- Non-return flap for the drain windows of a pool robot's tub. In the water it keeps them shut, so that the pump draws through the filter; when the machine is lifted out, it lets the tub empty.
- It lies on the outside of a hollow wall, radius 52 mm about the rear brush's axis and 2.5 mm thick. Pump suction is on the far side of that wall.
- Four windows, 34 to 47 mm ahead of the axis, each 32 mm wide, centred 18 and 54 mm either side of the middle.
- Five 5 mm vertical holes, 27 mm ahead of the axis, at 0, ±36 and ±72 mm.
- Brush fins sweep a radius of 46.5 mm on the same axis.
- Chlorinated water, 5 to 45 °C.
- 40,000 needed a year.

Suction in the tub pulls the flap onto the wall, and water draining out pushes it off. It needs no spring, only a soft sheet held along its upper edge.

The sheet is EPDM, 1.8 mm thick, pressed to the wall's own 52 mm radius so that it lies shut without being bent. Its inner face is then at 50.2 mm, 3.7 mm clear of the fins. It is 160 mm wide, 10 mm past the outer windows, and reaches about 10 mm beyond their lower edges.

Five mushroom plugs, moulded on, hold it in the row of holes. Their 4.9 mm necks fill the holes and the 6.4 mm heads catch behind the wall. The heads' undersides follow the wall's curve, so they bear all round. The tapered tips start the plugs in the holes, and no screws or glue are needed.

CAD program (CadQuery, mm):

```python
"""Drain flap, where it sits in the robot: X runs rearward from the large wheels' axle, Z up from the floor. The rear brush's axis runs along Y through REAR_AXLE (x, z)."""

import math
import cadquery as cq

WALL = 2.5
WHEELBASE = 337.3
LARGE_TEETH = 38
SMALL_TEETH = 20
TOOTH_PITCH = 10.391
LARGE_R, SMALL_R = (n * TOOTH_PITCH / math.tau for n in (LARGE_TEETH, SMALL_TEETH))
SLOPE = math.degrees(math.asin((LARGE_R - SMALL_R) / WHEELBASE))
LUG_TOP = 5.7
REAR_AXLE = (WHEELBASE * math.cos(math.radians(SLOPE)), SMALL_R + LUG_TOP)
REAR_ARCH = 52
DRAIN_PLUGS = [(309, y) for y in (-72, -36, 0, 36, 72)]


def tan(degrees):
    return math.tan(math.radians(degrees))


def drum(r):
    """A cylinder about the rear brush's axis."""
    return cq.Workplane("XZ").center(*REAR_AXLE).circle(r).extrude(90, both=True)


DRAIN_FOOT, DRAIN_REAR = 52, 316.5

necks = (
    cq.Workplane("XY", origin=(0, 0, 70))
    .pushPoints(DRAIN_PLUGS)
    .circle(4.94 / 2)
    .extrude(89 - 70)
    .cut(drum(REAR_ARCH - 1))
)
head = (
    cq.Workplane("XZ")
    .polyline([(0, 82), (3.2, 82), (3.2, 89), (3.2 - 2 * tan(35), 91), (0, 91)])
    .close()
    .revolve(360, (0, 0), (0, 1))
)

part = (
    cq.Workplane("XZ")
    .center(*REAR_AXLE)
    .circle(REAR_ARCH)
    .circle(REAR_ARCH - 1.8)
    .extrude(80, both=True)
    .intersect(
        cq.Workplane("XY")
        .box(DRAIN_REAR - 270, 180, 100 - DRAIN_FOOT, centered=(False, True, False))
        .translate((270, 0, DRAIN_FOOT))
    )
    .union(necks)
)
for x, y in DRAIN_PLUGS:
    part = part.union(head.translate((x, y, 0)).cut(drum(REAR_ARCH + WALL + 0.05)))

result = part
```
